A small electric motor drives a parallel shaft through spur gears. One part must hold the motor and the gear case at the right distance and hang both from two mounts.

Datum: the driven shaft's axis and the part's aft face; "up" is square to the shaft.
- Gear centres: 14 mm, motor above.
- Motor: 13 mm boss, two M3 screws 25 mm apart across.
- Gear case, on the aft face: two 2.9 mm dowels at ±19.5 mm and two M3 screws at ±26 mm, all 17 mm up. Being moulded, its width may be 0.5 mm out each way. The case is open at the front, and the part closes it: round the shaft, which ends 1 mm short of the part, the case's rim has a radius of 11.6 mm.
- Mounts: flat uprights facing inward at ±37 mm. Each takes an M3 screw 31.5 mm up and 12 mm forward, about which the unit is tilted for alignment.
- Room: a tray, whose top is 6 mm above the shaft, has a slot 44 mm wide, and the hull below is a trough, with its floor 16 mm below the shaft and its sloping sides 14 mm from the shaft's axis.
- Motor and gears weigh 0.3 kg; landings multiply that by ten.
- Damp; 1,500 a year.

Only the gear centres need real accuracy here. I laser-cut and bend the part from 2 mm 5052-H32 aluminium, which bends without cracking. The 13 mm motor bore, one 3 mm dowel hole and the dowel slot are then cut in a single set-up, so bending cannot disturb the 14 mm.

One dowel sits in the round hole. The other sits in a slot 1 mm longer than it is wide, lying along the line of the dowels. Together they fix height and angle and let the moulding's width vary. The screw on that side gets a slot as well.

Two ears bend forward at the sides, with outer faces at ±37 mm. Their 4.2 mm holes take pressed-in M3 nuts. In a hard landing each ear carries 15 N at 12 mm on a 2 × 10 mm section: 5.4 MPa in bending. The same 180 N mm twists the strip that joins the ear to the plate: 15 MPa in shear, where the sheet yields at about 110.

Below, the plate narrows to a 12 mm radius round the shaft. That still covers the gear case's rim, passes the tray's slot and clears the trough's sides by 2 mm.

The model, in CadQuery:

```python
"""Motor plate: x is up from the driven shaft's axis, y across, and z forward from the aft face."""

import math

import cadquery as cq

DOWEL_UP = 17
DOWEL_Y = 19.5
DOWEL_D = 3
COVER_SCREW_Y = 26
COVER_FLOAT = 0.5
MODULE = 0.8
PINION_TEETH = 14
WHEEL_TEETH = 21
CENTRES = MODULE * (PINION_TEETH + WHEEL_TEETH) / 2
PLATE = 2
PLATE_BEND_R = 2
PLATE_HALF_WIDTH, PLATE_SHOULDER, PLATE_TAIL_R = 31, (12, 20), 12
EAR_Y, EAR_UP, EAR_WIDTH, EAR_HOLE, CLINCH_D = 37, 31.5, 10, 12, 4.2      # its screws stand above the hull's rim, in reach of a straight driver
MOTOR_BOSS = 13
MOTOR_HOLES = 25

COVER_SCREWS = [(DOWEL_UP, way * COVER_SCREW_Y) for way in (1, -1)]
DOWELS = [(DOWEL_UP, way * DOWEL_Y) for way in (1, -1)]
EAR_KNEE = EAR_Y - PLATE - PLATE_BEND_R                    # where the plate's bends begin
EAR_RUN = EAR_HOLE - PLATE - PLATE_BEND_R                  # from their ends to the ears' holes


def plate_blank():
    """The motor plate's flat part, x up from the driven shaft, with its holes."""
    low, high = EAR_UP - EAR_WIDTH / 2, EAR_UP + EAR_WIDTH / 2
    half = [(0, PLATE_TAIL_R), PLATE_SHOULDER, (PLATE_SHOULDER[0], PLATE_HALF_WIDTH), (low, PLATE_HALF_WIDTH), (low, EAR_KNEE), (high, EAR_KNEE)]
    return (
        cq.Workplane("XY")
        .polyline(half + [(x, -y) for x, y in reversed(half)])
        .threePointArc((-PLATE_TAIL_R, 0), (0, PLATE_TAIL_R))
        .close()
        .extrude(PLATE)
        .pushPoints([(CENTRES, MOTOR_HOLES / 2), (CENTRES, -MOTOR_HOLES / 2), COVER_SCREWS[0]])
        .circle(1.7)
        .cutThruAll()
        .pushPoints([COVER_SCREWS[1]])
        .slot2D(2 * COVER_FLOAT + 3.4, 3.4, 90)
        .cutThruAll()
        # H7, cut in one set-up with the slot
        .pushPoints([(CENTRES, 0)])
        .circle(MOTOR_BOSS / 2)
        .cutThruAll()
        .pushPoints([DOWELS[0]])
        .circle(DOWEL_D / 2)
        .cutThruAll()
        .pushPoints([DOWELS[1]])
        .slot2D(2 * COVER_FLOAT + DOWEL_D, DOWEL_D, 90)
        .cutThruAll()
    )


def knee(x, y, width):
    """A square bend in the 2 mm sheet, which begins at y and turns forward from z = 0; it is width long about x."""
    inner, outer = PLATE_BEND_R, PLATE + PLATE_BEND_R
    s = math.sqrt(0.5)
    return (
        cq.Workplane("YZ", origin=(x, y, outer))
        .moveTo(0, -outer)
        .threePointArc((outer * s, -outer * s), (outer, 0))
        .lineTo(inner, 0)
        .threePointArc((inner * s, -inner * s), (0, -inner))
        .close()
        .extrude(width / 2, both=True)
    )


ear = (
    cq.Workplane("XZ", origin=(EAR_UP, EAR_Y, EAR_HOLE))
    .moveTo(-EAR_WIDTH / 2, -EAR_RUN)
    .lineTo(EAR_WIDTH / 2, -EAR_RUN)
    .lineTo(EAR_WIDTH / 2, 0)
    .threePointArc((0, EAR_WIDTH / 2), (-EAR_WIDTH / 2, 0))
    .close()
    .moveTo(0, 0)
    .circle(CLINCH_D / 2)
    .extrude(PLATE)
    .union(knee(EAR_UP, EAR_KNEE, EAR_WIDTH))
)

result = plate_blank().union(ear).union(ear.mirror("XZ"))
```
